Walls enclose the motor on a router's carriage. This one closes the rear, and holds the foot of a small energy chain. Heights are above the floor; sideways positions are from the middle.

- The two side walls, of thin steel sheet, have their inner faces 260 mm apart, and are joined to it for good.
- Below it an energy chain passes, its top at 1,182.5 mm.
- The lid's skirt hangs down close outside it, to 1,292 mm.
- The chain's foot lies on its outside, with M5 threads at ±30 mm, 1,235 mm high. It pulls with up to 20 N, 100 mm behind the wall.
- An 11 mm cable and a 4 mm earth wire come through the foot's window, 34 × 24 mm, centred 1,224 mm high.
- Wood dust should stay out.
- 200 a year.

The wall carries little: 20 N at 100 mm is 2 N m. Sheet of 1.5 mm DC01 does, cut by laser and bent twice.

Each side edge has a flange, 18 mm long beyond its bend, turned toward the inside of the housing. The flanges' outer faces are 260 mm apart, so they lie flat on the side walls, with room for a row of spot welds. They also stiffen the upright edges.

The lower edge is at 1,187 mm, 4.5 mm above the chain. The upper edge is at 1,330 mm, so the lid's skirt overlaps it by 38 mm and dust has no straight way in over the top. Nothing stands out of the face there.

Two 5.5 mm holes take the screws of the chain's foot, put in from inside. The window matches the foot's, 34 × 24 mm with 5 mm corners, so one edging can line both sheets.

The part in FreeCAD (millimetres):

```python
"""Housing back. Spot welded between the sides. Origin on its outside; x across, y at the height above the floor, z toward the spindle."""

import math
import FreeCAD as App
import Part
from FreeCAD import Vector

CLEAR = {3: 3.4, 4: 4.5, 5: 5.5, 6: 6.6, 8: 9, 10: 11}


def grid(xs, ys):
    return [(x, y) for x in xs for y in ys]


def both(v, about=0):
    return (about - v, about + v)


CARRIAGE_W = 260
SHEET, HOUSING_X, HOUSING_Z, HOUSING_NOTCH = 1.5, (-210, 152), (1046, 1330), (-78, 1187)
THICK_SHEET = 3
Z_CHAIN = (50, 36, 46)
Z_CHAIN_START = (-290, 1260)
Z_CHAIN_HEADINGS = [152, 152, 147, 118, 82, 42, 6, *[-1] * 9, -5, -28, -46, -50, -52]
Z_FOOT_WINDOW = (34, 24)


def channel(half, heights, t, r, leaf):
    """A sheet with a flange bent up along each side. leaf is the flanges' straight length."""
    z = t + r  # height of the bends' axes
    outer, inner, top = half + t + r, half + r, z + leaf

    def at(x, z):
        return Vector(x, heights[0], z)

    def line(a, b):
        return Part.makeLine(at(*a), at(*b))

    def bend(s, radius):
        """The arc from the sheet to the flange on side s."""
        d = radius * math.sqrt(0.5)
        return Part.Arc(at(s * half, z - radius), at(s * (half + d), z - d), at(s * (half + radius), z)).toShape()

    outline = Part.Wire([
        line((-half, 0), (half, 0)),
        bend(1, t + r),
        line((outer, z), (outer, top)),
        line((outer, top), (inner, top)),
        line((inner, top), (inner, z)),
        bend(1, r),
        line((half, t), (-half, t)),
        bend(-1, r),
        line((-inner, z), (-inner, top)),
        line((-inner, top), (-outer, top)),
        line((-outer, top), (-outer, z)),
        bend(-1, t + r),
    ])
    return Part.Face(outline).extrude(Vector(0, heights[1] - heights[0], 0))


def z_foot_place():
    """Where the underside of the Z chain's fixed end, run on, meets the housing's back."""
    a = math.radians(180 - Z_CHAIN_HEADINGS[0])
    under = (Z_CHAIN_START[0] - Z_CHAIN[1] / 2 * math.sin(a), Z_CHAIN_START[1] - Z_CHAIN[1] / 2 * math.cos(a))
    reach = (HOUSING_X[0] - THICK_SHEET - under[0]) / math.cos(a)
    return under[1] - reach * math.sin(a), reach


def z_foot_screws():
    return grid(both(30), [round(z_foot_place()[0]) + 36])


def z_foot_window_at():
    return 0, round(z_foot_place()[0]) + 25


def z_foot_window(t):
    x, y = z_foot_window_at()
    w, h = Z_FOOT_WINDOW
    window = Part.makeBox(w, h, t, Vector(x - w / 2, y - h / 2, 0))
    corners = [e for e in window.Edges if e.BoundBox.XLength < 0.01 and e.BoundBox.YLength < 0.01]
    return window.makeFillet(5, corners)


t, half, heights = SHEET, CARRIAGE_W / 2 - 2 * SHEET, (HOUSING_NOTCH[1], HOUSING_Z[1])
back = channel(half, heights, t, t, 18)
for x, y in z_foot_screws():
    back = back.cut(Part.makeCylinder(CLEAR[5] / 2, t, Vector(x, y, 0)))
back = back.cut(z_foot_window(t))

result = back
Part.show(result)
```
